We need a duct that takes a robot's cable bundle, Ø26, from the back of its base to a point above the shoulder. Origin: shoulder axis, floor.

The base's rear face lies at x -170. It has a cable window 38 wide from z 132 to 186, M6 threads at y ±30, z 150 and 180, and two Ø6 dowels at y ±30, z 165. The face ends at z 206, and a connector panel covers it up to z 102. At the top, a plate with the conduit's fitting sits at z 513, centred on x -21.5, with M4 screws at x -48.5 and 2.5, y ±26.

Under it the inner arm turns by ±131°. The arm is 172 wide, its top reaches z 378, and its rear corners sweep a radius of 135. At its far end, 400 from the shoulder axis, the forearm turns by ±150°. It is 152 wide, lies between z 417 and 484, and reaches 473 from the elbow.

Inside, at z 305, the bundle is tied to a flat anchor with two M4 screws 47 apart. A fitter must reach it and an earth screw. Conduit and cables weigh under 2 kg. Paintable, 400 a year.

A hollow neck that bends over the shoulder is awkward to weld and easy to cast. At 400 a year, sand casting in A356 round one core suits it. The mould parts on the middle plane, with 1.2° draft.

The neck is 66 mm wide, and its cable way 38 mm. Its front narrows to a 30 mm flat at x -169. With the arm at 131°, that leaves about 31 mm to the arm's flank. The overhead part climbs from about z 394 to 456, so it clears the arm's top.

The neck does not clear the forearm. With the elbow at 150°, the forearm's flank passes 400 × sin 30° - 76 = 124 mm from the shoulder axis, and the neck stands 169 to 213 mm behind that axis. They collide once the arm is turned past about 64° the same way. Another shape of neck would not cure this. The tool shaft, Ø25, hangs below the forearm, 400 mm from the elbow. At 150° it comes within 2 × 400 × sin 15° - 12.5 = 195 mm of the shoulder axis, and behind the base's rear face the bare bundle already reaches 170 + 26 = 196 mm. Arm and elbow can't both keep their full ranges, so the lead engineer must choose what to give up before the bracket is made. The smaller loss is to have the controller hold the elbow to 120° whenever the arm is turned more than 55° to the same side. The flank then stays 400 × sin 60° - 76 = 270 mm from the axis, about 55 mm clear of the neck's back corners. The tool loses the places behind the base within 400 mm of the axis, and a forearm pushed by hand with the power off can still hit the neck. A fixed stop that holds the elbow to 120° everywhere would prevent that too, but it costs the tool those places all round.

A hatch in the back, 136 mm long, opens the way to the ties. Its cover lies in a milled recess on six M4 screws, and the anchor sits 7.5 mm deeper. The flanks are thick enough there for the threads.

The base seat, the top and the hatch are milled. Dowel holes set the position, and the four M6 screws have sunk heads with 30 mm of metal under them.

The part in build123d (millimetres):

```python
"""Cable bracket."""

import functools
import math
from build123d import *

def tan(angle):
    return math.tan(math.radians(angle))


def both_sides(*points):
    return [(x, side * y) for x, y in points for side in (-1, 1)]


def mirrored(half):
    """A closed outline from its +y half, given counter-clockwise."""
    return [*half, *[(x, -y, *r) for x, y, *r in reversed(half) if y]]


def rectangle(x0, x1, width, r=0):
    return mirrored([(x1, width / 2, r), (x0, width / 2, r)])


def shifted(points, x, y=0):
    return [(p[0] + x, p[1] + y, *p[2:]) for p in points]


PITCH = {3: 0.5, 4: 0.7, 5: 0.8, 6: 1.0, 8: 1.25, 10: 1.5}
CLEAR = {3: 3.4, 4: 4.5, 5: 5.5, 6: 6.6, 8: 9, 10: 11, 12: 14}
COUNTERBORE = {3: 6.5, 4: 8, 5: 9.5, 6: 11, 8: 14.5, 10: 17.5}
DRAFT = 1.2  # castings
STOCK = 2.5  # left on castings for machining
DOWEL_SLIP = 6.03
DOWEL_HOLE = 7.5
FOOT_X0 = -170
BRACKET_W, BRACKET_FLAT, BRACKET_FOOT_W, BRACKET_BACK, BRACKET_TOP, BRACKET_STEP = 66, 30, 80, -213, 513, 209
BRACKET_MIDDLE = [(BRACKET_BACK, 150), (-169, 150), (-169, 394, 22), (-74, 456, 50), (-16, 456, 20), (10, 486, 4), (10, BRACKET_TOP + STOCK), (-62, BRACKET_TOP + STOCK), (BRACKET_BACK, 421, 14)]
BRACKET_SIDE = [(BRACKET_BACK, 150), (-205, 150), (-205, 419, 10), (-128, 468, 110), (-14, 466, 6), (8, 487, 4), (8, BRACKET_TOP + STOCK), (-62, BRACKET_TOP + STOCK), (BRACKET_BACK, 421, 14)]
BRACKET_FOOT = [(-216, 142, 3), (-178, 105, 3), (FOOT_X0 + STOCK, 105), (FOOT_X0 + STOCK, 174), (-216, 207, 3)]
BRACKET_FLARE = [(-216.5, 141.5, 3), (-178, 104.5, 3), (FOOT_X0 + STOCK + 0.5, 104.5), (FOOT_X0 + STOCK + 0.5, 200), (-216.5, 222, 3)]
WAY_W, WAY_FLAT = 38, 22  # the cable way
WAY_MIDDLE = [(-206, 158, 15), (-180, 132, 8), (-145, 132), (-145, 194), (-175, 194, 5), (-175, 397, 27), (-76, 462, 45), (-18, 462, 16), (3, 488, 5), (3, 540), (-48, 540), (-48, 502, 4), (-71, 502, 8), (-206, 418, 9)]
WAY_SIDE = [(-206, 158, 15), (-180, 132, 8), (-145, 132), (-145, 193), (-190, 193, 5), (-190, 406, 18), (-99, 466, 60), (-17, 466, 12), (2, 489, 5), (2, 540), (-48, 540), (-48, 502, 4), (-71, 502, 8), (-206, 418, 9)]
HATCH_Z, HATCH_L, HATCH_W, HATCH_OPENING, HATCH_X = 322, 160, 60, 136, -211.5
HATCH_SCREWS = both_sides((-70, 25), (0, 25), (70, 25))
HATCH_BREAK, BORE_BREAK = HATCH_X - BRACKET_BACK - 0.2, BRACKET_FOOT[0][0] - FOOT_X0 + 0.2  # where the chamfers in its crowned back begin
ANCHOR_ROOM, ANCHOR_SINK, ANCHOR_AT, ANCHOR_Y, BRACKET_EARTH = rectangle(-58, -8, 58, 5.5), 7.5, -17, 23.5, -42  # behind the hatch
BRACKET_SCREWS, BRACKET_DOWELS, BRACKET_SEAT = [(y, z) for z in (150, 180) for y in (-30, 30)], [(-30, 165), (30, 165)], 30
CONDUIT_X = -21.5
PLATE_SCREWS = both_sides((-27, 26), (24, 26))
UP = (Align.CENTER, Align.CENTER, Align.MIN)
DOWN = (Align.CENTER, Align.CENTER, Align.MAX)


def legs(points, k):
    here = Vector(points[k][:2])
    return here, (Vector(points[k - 1][:2]) - here).normalized(), (Vector(points[(k + 1) % len(points)][:2]) - here).normalized()


def blends(points):
    """For each corner (x, y) or (x, y, radius): its point, or the start, middle and end of its arc."""
    out = []
    for k, point in enumerate(points):
        here, back, on = legs(points, k)
        r, half = sum(point[2:]), math.radians(back.get_angle(on)) / 2
        out.append([here + back * (r / math.tan(half)), here + (back + on).normalized() * (r / math.sin(half) - r), here + on * (r / math.tan(half))] if r else [here])
    return out


def inset(points, wall):
    """A counter-clockwise outline moved inward by wall."""
    out = []
    for k, point in enumerate(points):
        here, back, on = legs(points, k)
        convex = math.copysign(1, on.cross(back).Z)
        moved = here + (back + on).normalized() * (convex * wall / math.sin(math.radians(back.get_angle(on)) / 2))
        out.append((moved.X, moved.Y, max(point[2] - convex * wall, 0.5) if sum(point[2:]) else 0))
    return out


def outline(points, plane=Plane.XY):
    """A face through corners, rounded where they give a radius."""
    parts, edges = blends(points), []
    for part, following in zip(parts, parts[1:] + parts[:1]):
        if len(part) == 3:
            edges.append(Edge.make_three_point_arc(*part))
        if (following[0] - part[-1]).length > 1e-6:
            edges.append(Edge.make_line(part[-1], following[0]))
    return plane * Face(Wire(edges))


def slab(points, z0, z1, mode=Mode.ADD):
    extrude(outline(points, Plane.XY.offset(z0)), z1 - z0, dir=(0, 0, 1), mode=mode)


def rounds(points, diameter, z0, z1, plane=Plane.XY, mode=Mode.ADD):
    with Locations(*[plane * Pos(x, y, min(z0, z1)) for x, y in points]):
        Cylinder(diameter / 2, abs(z1 - z0), align=UP, mode=mode)


def holes(points, diameter, z0, z1, plane=Plane.XY):
    rounds(points, diameter, z0, z1, plane, Mode.SUBTRACT)


def counterbored(points, size, mouth, seat, end, plane=Plane.XY):
    holes(points, COUNTERBORE[size], mouth, seat, plane)
    holes(points, CLEAR[size], seat, end, plane)


def tapped(points, size, mouth, end, plane=Plane.XY):
    """Blind threads from mouth to end, drilled two pitches deeper."""
    holes(points, size, mouth, end, plane)
    holes(points, core_d(size), end, end + math.copysign(2 * PITCH[size], end - mouth), plane)


def core_d(size, pitch=None):
    return round(size - (pitch or PITCH[size]) + 0.01, 1)


def across(layers, mode=Mode.ADD):
    """A body that is symmetric about y = 0, from side outlines at rising distances from that plane."""
    layers = [*[(-y, points) for y, points in reversed(layers) if y], *layers]
    loft([outline(points, Plane.XZ.offset(y)) for y, points in layers], ruled=True, mode=mode)


def drafted(points, width, mode=Mode.ADD):
    """A side outline as it stands at the flanks, growing toward the parting plane."""
    across([(0, inset(points, -width / 2 * tan(DRAFT))), (width / 2, points)], mode)


def span(x0, x1, z0, z1):
    return [(x0, z0), (x1, z0), (x1, z1), (x0, z1)]


REAR = Plane((FOOT_X0, 0, 0), (0, 1, 0), (1, 0, 0))  # the base's rear face: across, up, inward
HATCH = Plane((HATCH_X, 0, HATCH_Z), (0, 0, 1), (-1, 0, 0))


@functools.cache
def bracket_outside():
    crown = tan(DRAFT) * BRACKET_W / 2
    with BuildPart() as part:
        across([(0, inset(BRACKET_MIDDLE, -crown)), (BRACKET_FLAT / 2, inset(BRACKET_MIDDLE, -crown * (1 - BRACKET_FLAT / BRACKET_W))), (BRACKET_W / 2, BRACKET_SIDE)])
        across([(0, inset(BRACKET_FLARE, -crown)), (BRACKET_W / 2 - 10, BRACKET_FLARE), (BRACKET_FOOT_W / 2, BRACKET_FOOT)])
    return part.part


@functools.cache
def bracket_core():
    with BuildPart() as part:
        across([(0, inset(WAY_MIDDLE, -0.5)), (WAY_FLAT / 2, inset(WAY_MIDDLE, -0.2)), (WAY_W / 2, WAY_SIDE)])
        drafted(span(BRACKET_BACK - 25, BRACKET_BACK + 12, HATCH_Z - HATCH_OPENING / 2, HATCH_Z + HATCH_OPENING / 2), WAY_W - 4)
    return part.part


def hatch_outline(play=0):
    return rectangle(-HATCH_L / 2 - play, HATCH_L / 2 + play, HATCH_W + 2 * play, 5 + play)


ANCHOR_SCREWS, ANCHOR_EARTH = both_sides((ANCHOR_AT, ANCHOR_Y)), (BRACKET_EARTH, ANCHOR_Y)

with BuildPart() as part:
    add(bracket_outside())
    add(bracket_core(), mode=Mode.SUBTRACT)
    split(bisect_by=Plane.XY.offset(BRACKET_TOP), keep=Keep.BOTTOM)
    slab(rectangle(FOOT_X0, FOOT_X0 + 10, 2 * BRACKET_W), 0, BRACKET_STEP, Mode.SUBTRACT)
    extrude(outline(hatch_outline(0.3), HATCH), 5, dir=(-1, 0, 0), mode=Mode.SUBTRACT)
    loft([outline(hatch_outline(0.3 + rise), HATCH.offset(HATCH_BREAK + rise)) for rise in (0, 2)], ruled=True, mode=Mode.SUBTRACT)
    tapped(HATCH_SCREWS, 4, 0, -8, HATCH)
    extrude(outline(ANCHOR_ROOM, HATCH), ANCHOR_SINK, dir=(1, 0, 0), mode=Mode.SUBTRACT)
    tapped([*ANCHOR_SCREWS, ANCHOR_EARTH], 4, -ANCHOR_SINK, -ANCHOR_SINK - 7.5, HATCH)
    counterbored(BRACKET_SCREWS, 6, -50, -BRACKET_SEAT, 0, REAR)
    with Locations(*[REAR * Pos(y, z, BORE_BREAK) for y, z in BRACKET_SCREWS]):
        Cone(COUNTERBORE[6] / 2 + 2, COUNTERBORE[6] / 2, 2, align=DOWN, mode=Mode.SUBTRACT)
    holes(BRACKET_DOWELS, DOWEL_SLIP, 0, -DOWEL_HOLE, REAR)
    tapped(shifted(PLATE_SCREWS, CONDUIT_X), 4, BRACKET_TOP, BRACKET_TOP - 10)

result = part.part
```
